Hens walk up this board from the ground to their raised house. One per coop, 5,000 a year.

Datum: the ground, at the inner face of the run's front rail. The board's foot rests on the ground behind that rail. Near its top it lies on the front upper edge of a ledge, 428.9 mm high and 717 mm from the datum. The wall is 747 mm from the datum. The doorway above is 242 mm wide.

Two 5 mm stainless rods are bonded 35 mm deep into the head, 60 mm either side of the centre line, and hook into the ledge. Cross strips for grip are bonded on top later. The slope may not exceed 40°. Two hens, 60 N together, may stand at mid-length. The keeper lifts the board out to hose it.

Hens climb more surely on a gentle slope, so the board uses nearly all the length there is. At 32° its underside is 820 mm long, and the foot's upper edge stays 24 mm clear of the front rail. A width of 202 mm fits inside the doorway.

It is extruded in rigid PVC, hollow and 12 mm thick, so it lifts out easily and washes clean. The skins are 2 mm, joined by upright webs. Two of the webs are 10 mm wide and carry 5.2 mm bores, 60 mm from the centre line, so the rods need no drilling.

Two hens at mid-length give about 3 MPa. The sag is about 9 mm, which I accept to keep the board thin and light.

The foot is sawn square. The head is sawn at an angle that stands plumb in use, so it faces the wall squarely without a corner reaching towards it.

The part in CadQuery (millimetres):

```python
"""Ramp, drawn lying flat.

The origin is on the lower edge of the foot, at mid-width; x runs up the board, z out of its top.
In use this edge lies on the ground, 30.6 mm from the datum towards the wall, and the board is tilted up by 32 degrees.
"""

import cadquery as cq
import math

SIDES = (1, -1)  # left, right, as a hen walks up
RAMP_W = 202
RAMP_T = 12
RAMP_L = 820
RAMP_ANGLE = 32
HOOK_D = 5
HOOK_X = 60

ramp = (
    cq.Workplane("XZ")
    .polyline([
        (0, 0),
        (RAMP_L, 0),
        (RAMP_L + RAMP_T * math.tan(math.radians(RAMP_ANGLE)), RAMP_T),
        (0, RAMP_T),
    ])
    .close()
    .extrude(RAMP_W / 2, both=True)
)

# chambers and ports
for near, far in ((1, 27), (29, HOOK_X - 5), (HOOK_X + 5, RAMP_W / 2 - 2)):
    chambers = (
        cq.Workplane("YZ")
        .pushPoints([(side * (near + far) / 2, RAMP_T / 2) for side in SIDES])
        .rect(far - near, RAMP_T - 4)
        .extrude(RAMP_L + RAMP_T)
    )
    ramp = ramp.cut(chambers)

ports = (
    cq.Workplane("YZ")
    .pushPoints([(side * HOOK_X, RAMP_T / 2) for side in SIDES])
    .circle(HOOK_D / 2 + 0.1)
    .extrude(RAMP_L + RAMP_T)
)
ramp = ramp.cut(ports)

result = ramp
```
